Wanted: the housing at the far end of a robot's upper arm, which holds the elbow joint. 150 a year.

Take the crossing of elbow axis and arm centre line as datum. The arm is an aluminium tube whose end comes to 79 mm from there. It is bored 89 for 26 mm, and the joint to it is permanent. A 4 mm dowel passes the tube wall 12.5 mm from its end, on the side from which the elbow unit enters, to keep elbow and shoulder parallel.

The elbow unit has a flange 112 across, seated 62 mm from the datum, a 91 pilot and eight M4 screws on a 99 circle standing out by 10.5. Its body behind the pilot is 82 across until 20 mm past the datum; then comes a circuit board 72 across. Cables must pass beside the board into the arm.

A cap 97 across closes the back, leaning 18° away from the arm, on four M2.5 screws. Peak torque is 150 N m.

The tube's bore decides how this end is made: the housing carries a spigot that is glued into it. The spigot is 88.9 across and 25 long, with 0.06 round it for adhesive. The elbow's torque bends this joint, and the glue sees 150,000 / (π × 44.5² × 25) = 1 MPa. A pressed dowel sets the angle while it cures.

The spigot is bored 79 for the cables. In bending it bears 150 N m / 25,900 mm³ = 6 MPa.

It is sand cast in A356 with a cored hollow, and milled at spigot, pilot and faces. That suits 150 a year and a shape that milling from solid would mostly waste.

The body narrows from 112 at the joint to 106 and then to the cap. The opening under the cap is therefore only 78: enough for the board, not for cables beside it. A notch 16 wide in its edge lets them pass, and the hollow is widened to 85 round the unit's tail.

CAD program (CadQuery, mm):

```python
"""Elbow barrel."""

import math
import cadquery as cq

PITCH = {2.5: 0.45, 4: 0.7}
LEAD = 0.5  # lead-in chamfers
PRESS = 0.02  # interference of a press fit
BOND = 0.06  # play of a bonded seat
JOINT_GAP = 0.5

# the large joint's cartridge
od, flange, pilot, tail = 112, 24, 91, 82
bolt, bolt_circle, bolt_length = 4, 99, 30
small_screw = 3
z_clamp = JOINT_GAP + bolt
z_brake = 106
m_front = 86
BOLTS = 8
BOLT_START = 0

CAP_SLANT = 18
CAP_SCREW = 2.5
CAP_THREAD = 4.5
CAP_SCREW_ANGLES = (50, 130, 230, 310)
CAP_SCREW_IN = 5.5
BARREL_WALL, NOTCH = 4.5, 16
TUBE_SEAT, TUBE_LAP, TUBE_PIN = 89, 25, (4, 8)  # the upper arm's tube is bonded at both ends, and clocked by a dowel on the side away from the cap

waist, cap, rim, shift = 53, 48.5, 48, 4.5
root, neck, port, blend = 50, 46.5, 79, 12


def polar(radius, angle):
    """A place on a bolt circle."""
    a = math.radians(angle)
    return radius * math.cos(a), radius * math.sin(a)


def tan(degrees):
    return math.tan(math.radians(degrees))


def revolved(*points):
    """A solid turned about Z, through (radius, z)."""
    return cq.Workplane("XZ").polyline(points).close().revolve(360, (0, 0, 0), (0, 1, 0))


def blind_depth(d, thread):
    """How deep the tap drill's full diameter goes."""
    return thread + 3 * PITCH[d]


def tapped(d, thread):
    """A tapped hole that runs down from z = 0."""
    core, deep = (d - PITCH[d]) / 2, blind_depth(d, thread)
    return revolved((0, 0), (d / 2, 0), (d / 2, -thread), (core, -thread), (core, -deep), (0, -deep - core * tan(20))).val()


def circle_on(plane, radius, offset=0, turn=0):
    return cq.Workplane(plane).transformed(rotate=(0, 0, turn), offset=(0, 0, offset)).circle(radius).val()


front = m_front - flange  # how far the barrel's front face lies from the port's axis
cap_plane = cq.Plane(origin=(-shift, 0, rim), xDir=(1, 0, tan(CAP_SLANT)), normal=(-tan(CAP_SLANT), 0, 1))

# A barrel and its port as one smooth body
mouth = od / 2
barrel = cq.Solid.makeLoft([
    circle_on("XY", mouth, -front, 180),
    circle_on("XY", (3 * mouth + waist) / 4, -0.7 * front, 180),
    circle_on("XY", waist, 0, 180),
    circle_on(cap_plane, cap, 0, 180),
])
branch = cq.Solid.makeCone(root, neck, port).rotate(cq.Vector(0, 0, 0), cq.Vector(0, 1, 0), 90)
skin = (
    cq.Workplane(obj=barrel)
    .union(cq.Workplane(obj=branch))
    .edges(cq.selectors.BoxSelector((10, -60, -60), (60, 60, 60)))
    .fillet(blend)
    .cut(cq.Workplane(cap_plane).rect(200, 200).extrude(20))
)

# The cored hollow, without the seats
cavity = waist - BARREL_WALL
barrel_mouth = pilot / 2 - 2
throat = cap - CAP_SCREW_IN - 4
port_bore = (TUBE_SEAT - 10) / 2
behind_seat = (min(cavity, od / 2 - BARREL_WALL), 20 - front)
room = revolved((0, -front - 1), (barrel_mouth, -front - 1), (barrel_mouth, -front + 14), behind_seat, (cavity, -5), (0, -5))
upper_room = cq.Solid.makeLoft(
    [circle_on("XY", cavity, -5), circle_on(cap_plane, throat, -9), circle_on(cap_plane, throat, 1)], True
)
harness_notch = (
    cq.Workplane(cap_plane).workplane(offset=1).center(cap - 4 - NOTCH / 2, 0).circle(NOTCH / 2).extrude(-0.5 * cap)
)
# room for the cartridge's tail
tail_room = (
    cq.Workplane("XY", origin=(0, 0, -6))
    .circle(tail / 2 + 1.5)
    .extrude(z_brake - m_front + small_screw + 2.5 + 6)
    .faces(">Z").edges().chamfer(1.5)
)
room = (
    room.union(cq.Workplane(obj=upper_room))
    .union(cq.Workplane("YZ").circle(port_bore).extrude(port + TUBE_LAP + 1))
    .union(harness_notch)
    .union(tail_room)
)

# a spigot that is bonded into the tube
spigot = (
    cq.Workplane("YZ", origin=(port, 0, 0))
    .circle(TUBE_SEAT / 2 - BOND)
    .extrude(TUBE_LAP)
    .faces(">X").edges().chamfer(LEAD)
)
tube_pin = (
    cq.Workplane("XY", origin=(port + TUBE_LAP / 2, 0, -TUBE_SEAT / 2))
    .circle((TUBE_PIN[0] - PRESS) / 2)
    .extrude(TUBE_PIN[1])
)

pilot_seat = revolved(
    (0, -front), (pilot / 2 + LEAD, -front), (pilot / 2, LEAD - front), (pilot / 2, 20 - front), (0, 20 - front)
)

bolt_thread = bolt_length - (flange - z_clamp) + 1.2
bolt_hole = tapped(bolt, bolt_thread)
bolt_holes = (
    cq.Workplane(cq.Plane(origin=(0, 0, -front), xDir=(1, 0, 0), normal=(0, 0, -1)))
    .pushPoints([polar(bolt_circle / 2, BOLT_START + k * 360 / BOLTS) for k in range(BOLTS)])
    .eachpoint(lambda loc: bolt_hole.moved(loc), True)
)

cap_hole = tapped(CAP_SCREW, CAP_THREAD)
cap_holes = (
    cq.Workplane(cap_plane)
    .pushPoints([polar(cap - CAP_SCREW_IN, angle) for angle in CAP_SCREW_ANGLES])
    .eachpoint(lambda loc: cap_hole.moved(loc), True)
)

result = (
    skin.union(spigot)
    .cut(room)
    .cut(tube_pin)
    .cut(pilot_seat)
    .cut(bolt_holes)
    .cut(cap_holes)
)
```
